The cabin of a service robot ends in a floor plate 3 mm thick. A visible cover closes its underside and sits in a hollow of the base. Origin: middle of the plate; y points rearward, z up.

1. Cabin outline: 448 × 476 mm, sides R1000, ends R800, corners R90. The plate's edge lies 4 mm inside it. The shells above start at z = +1; leave a 2 mm seam.
2. The hollow is 2 mm larger all round and 52 deep, with a 52 mm edge radius. Keep an even gap.
3. Threads in the plate, M4, at (±95, −105) and (±40, 140), reached from below.
4. Passing through: hexagon posts, 13 across flats, at (±150, −20); brackets from x = ±135 to ±165 and y = 56 to 146; cable bundles up to 24 mm thick at (−80, 196) and (0, 196).
5. A camera on a 36 mm wide bracket hangs through at x = 0, y = −211.9 to −187.
6. It carries only itself. Yearly need: 1,500.

This is a shallow dish with many openings and a visible face, needed 1,500 times a year, so I mould it in ABS with a 3 mm wall. The outside follows the cabin's outline and rounds off at R50 to a bottom at z = −50, which leaves 2 mm to the hollow everywhere. The rounding starts right at the rim, so no wall stands parallel to the vertical pull.

Four hollow bosses reach up to the plate's underside at z = −1.5. Each is a 10 mm well with a 3 mm floor, where an M4 head sits out of sight and clamps the boss straight against the plate. The wells taper by 1 degree and need no slides.

The openings run along the pull too: 18 mm for the posts, 34 × 94 for the brackets, 30 for the cables and 40 × 36 for the camera. The dish is lifted over what already hangs there; the tightest spot is the camera's front, with 0.1 mm. A moulding of this size varies by more than that, so the dish is pushed 1 mm forward as it passes the camera; the bracket openings leave 2 mm for this. Once the dish is seated, the camera's front corner hangs 3 mm below the opening's edge.

CAD program (build123d, mm):

```python
"""Chin."""

import math
from functools import cache
from build123d import *

CABIN = (224, 238, 1000, 800, 90)
WALL, SEAM = 3, 2
CROWN = 50  # radius and height of the chin
CLEAR = {3: 3.4, 4: 4.5, 5: 5.5, 6: 6.6}
GROMMET_HOLE = 30
WELL_D = 10
WELL_WALL = 2.2
WELL_FLOOR = 3
POST_AF = 13
WAIST_POST = (150, -20)
WAIST_X, WAIST_Y, WAIST_T, WAIST_FLANGE = 162, (56, 146), 3, 27  # inner face of the waist bracket
TRUNK = (-80, 196)
DECKING = 3
CHIN_SCREWS = [(95, -105), (40, 140)]
CHIN_PORT, CHIN_PORT_Y, CHIN_WAY = (40, 36, 3), -194, (0, 196)
UP = (Align.CENTER, Align.CENTER, Align.MIN)
SIDES = (1, -1)


def pair(*spots):
    """Each spot and its twin across the centre line."""
    return [(s * x, y) for x, y in spots for s in SIDES]


def level(z):
    return Plane.XY.offset(z)


def slope(degrees):
    return math.tan(math.radians(degrees))


def corner(plan):
    """Centre of a plan's rear right corner radius."""
    a, b, side, end, r = plan
    start, span = Vector(a - side, 0), Vector(side - a, b - end)
    run = ((side - r) ** 2 - (end - r) ** 2 + span.length ** 2) / (2 * span.length)
    return start + span.normalized() * run + Vector(-span.Y, span.X).normalized() * math.sqrt((side - r) ** 2 - run ** 2)


def outline(plan, inset=0):
    """A plan as eight tangent arcs."""
    a, b, side, end, r = (size - inset for size in plan)
    c = corner(plan)
    p, q = (c + (c - centre).normalized() * r for centre in (Vector(a - side, 0), Vector(0, b - end)))
    with BuildSketch() as sketch:
        with BuildLine():
            for s in SIDES:
                ThreePointArc((s * p.X, -p.Y), (s * a, 0), (s * p.X, p.Y))
                ThreePointArc((-q.X, s * q.Y), (0, s * b), (q.X, s * q.Y))
                for e in SIDES:
                    RadiusArc((s * p.X, e * p.Y), (s * q.X, e * q.Y), -s * e * r)
        make_face()
    return sketch.sketch


def rounded(size, spots=((0, 0),), grow=0):
    with BuildSketch() as sketch:
        with Locations(*spots):
            RectangleRounded(size[0] + 2 * grow, size[1] + 2 * grow, size[2] + grow)
    return sketch.sketch


def holes(plane, spots, d, depth):
    """Round holes that reach depth to each side of the plane."""
    with Locations(*[plane.location * Pos(*spot) for spot in spots]):
        Cylinder(d / 2, 2 * depth, mode=Mode.SUBTRACT)


def windows(plane, spots, size, depth):
    extrude(plane * rounded(size, spots), depth, both=True, mode=Mode.SUBTRACT)


def cones(places, d, length, draft, mode=Mode.ADD):
    """Drafted bosses or core pins that start with diameter d at each place and run along its z."""
    with Locations(*places):
        Cone(d / 2, d / 2 + length * slope(draft), length, align=UP, mode=mode)


def down(spots, z):
    return [Location((x, y, z), (180, 0, 0)) for x, y in spots]


@cache
def crown(inset, way):
    """The cabin's rounded top (way 1) or bottom (way -1), about the seam beside it."""
    with BuildPart() as body:
        extrude(level(-10 * way) * outline(CABIN, inset), way * (10 + CROWN - inset))
        fillet(body.edges().group_by(Axis.Z)[-1 if way > 0 else 0], CROWN - inset)
    return body.part


@cache
def make_chin():
    wells = pair(*CHIN_SCREWS)
    with BuildPart() as room:
        add(crown(WALL, -1))
        cones(down(wells, -DECKING / 2), WELL_D + 2 * WELL_WALL, CROWN, 1, Mode.SUBTRACT)
    with BuildPart() as chin:
        add(crown(0, -1))
        split(bisect_by=level(-SEAM / 2), keep=Keep.BOTTOM)
        add(room.part, mode=Mode.SUBTRACT)
        cones(down(wells, -DECKING / 2 - WELL_FLOOR), WELL_D, CROWN, 1, Mode.SUBTRACT)
        holes(level(0), wells, CLEAR[4], 10)
        holes(level(-CROWN), pair(WAIST_POST), POST_AF + 5, 10)
        holes(level(-CROWN), [TRUNK, CHIN_WAY], GROMMET_HOLE, 20)
        windows(level(-CROWN), [(0, CHIN_PORT_Y)], CHIN_PORT, 25)
        windows(level(-CROWN), pair((WAIST_X + (WAIST_T - WAIST_FLANGE) / 2, sum(WAIST_Y) / 2)), (WAIST_FLANGE + WAIST_T + 4, WAIST_Y[1] - WAIST_Y[0] + 4, 3), 10)
    return chin.part


result = make_chin()
```
